This is the load-carrying member of a drone's front arm, 120 a year.

Measure along its axis from the mouth of the body's socket, positive outward, in mm. Inside the socket a bonded ring with a 90.2 bore surrounds it, from -125 to 3. The last 3 at the inner end belong to a closing plate. Two 11 mm sleeves cross ring and member horizontally at -18 and -107. At the outer end a motor seat has its shoulder at 1505 and a spigot reaching 50 inward, which will be machined to suit your bore. An M6 screw from above locks it at 1490.

The rotor's axis crosses at 1640. It pulls with up to 1,270 N, upward and 18° outward from square to the member. Motor leads run inside. Every gram counts, but so does cost. It works outdoors.

Bending rules here. At the socket's mouth it is 1,270 N x 1.64 m x cos 18° = 1.98 kN m. The ring allows 90 mm outside diameter, and I use all of it, because a wide thin tube is the lightest answer that still passes cables.

With a 1.2 mm wall the section modulus is 7.33 cm³, so the stress is 270 MPa. That is about the yield of 6061-T6, so I choose drawn 7075-T6, which has ample margin. A carbon tube would save weight but costs more. The spar weighs about 1.5 kg, and is anodised against weather.

It is sawn to 1,627 mm, from -122 to 1505, and drilled in a jig. The sleeve holes are 11.1 mm and lie level, near the neutral axis, inside the length that the ring reinforces. One 6.6 mm hole in the upper wall, 15 mm from the outer end, takes the locking screw. There the bending is small.

The model, in FreeCAD:

```python
"""Front spar. z runs outward along its axis from the body's flank, so the socket's mouth is at z = 100; x is up."""

import math
import FreeCAD as App
import Part
from FreeCAD import Vector

LEFT = -1
FRONT, REAR = -1, 1


def sin(degrees):
    return math.sin(math.radians(degrees))


def cos(degrees):
    return math.cos(math.radians(degrees))


POD_AT = {FRONT: (-1475, 2015, 1410), REAR: (1805, 1995, 1975)}
SHAFT_LEAN, SHAFT_CANT = 9.7, 4  # forward, inboard
ARM_ROOT = {FRONT: (-784, 513, 790), REAR: (837, 513, 807)}  # where the spar's axis leaves the flank
SPAR_DROP = {FRONT: 77, REAR: 93}  # the spar's axis meets the shaft's so far under the pod's centre
SPAR_D, SPAR_WALL = 90, {FRONT: 1.2, REAR: 1.4}
SOCKET_MOUTH = {FRONT: 100, REAR: 72}  # along the spar, from the flank
SOCKET_DEPTH = 125
ROOT_BOLTS = (18, 107)
SLEEVE_D = 11
PLUG_PLATE = 3
SEAT_REACH = 135
SEAT_SCREW = 15


def sided(point, side):
    return Vector(point[0], side * point[1], point[2])


def shaft_way(side):
    return Vector(-sin(SHAFT_LEAN), -side * cos(SHAFT_LEAN) * sin(SHAFT_CANT), cos(SHAFT_LEAN) * cos(SHAFT_CANT))


def spar_run(end, side=LEFT):
    return sided(POD_AT[end], side) - shaft_way(side) * SPAR_DROP[end] - sided(ARM_ROOT[end], side)


CLEARANCE = {3: 3.4, 4: 4.5, 5: 5.5, 6: 6.6, 8: 9}


def spar_ends(end):
    return SOCKET_MOUTH[end] - SOCKET_DEPTH + PLUG_PLATE, spar_run(end).Length - SEAT_REACH


end = FRONT

root, tip = spar_ends(end)
spar = Part.makeCylinder(SPAR_D / 2, tip - root, Vector(0, 0, root))
spar = spar.cut(Part.makeCylinder(SPAR_D / 2 - SPAR_WALL[end], tip - root, Vector(0, 0, root)))
for back in ROOT_BOLTS:
    start = Vector(0, -(SPAR_D + 4) / 2, SOCKET_MOUTH[end] - back)
    spar = spar.cut(Part.makeCylinder(SLEEVE_D / 2 + 0.05, SPAR_D + 4, start, Vector(0, 1, 0)))
spar = spar.cut(Part.makeCylinder(CLEARANCE[6] / 2, SPAR_D, Vector(0, 0, tip - SEAT_SCREW), Vector(1, 0, 0)))

result = spar
Part.show(result)
```
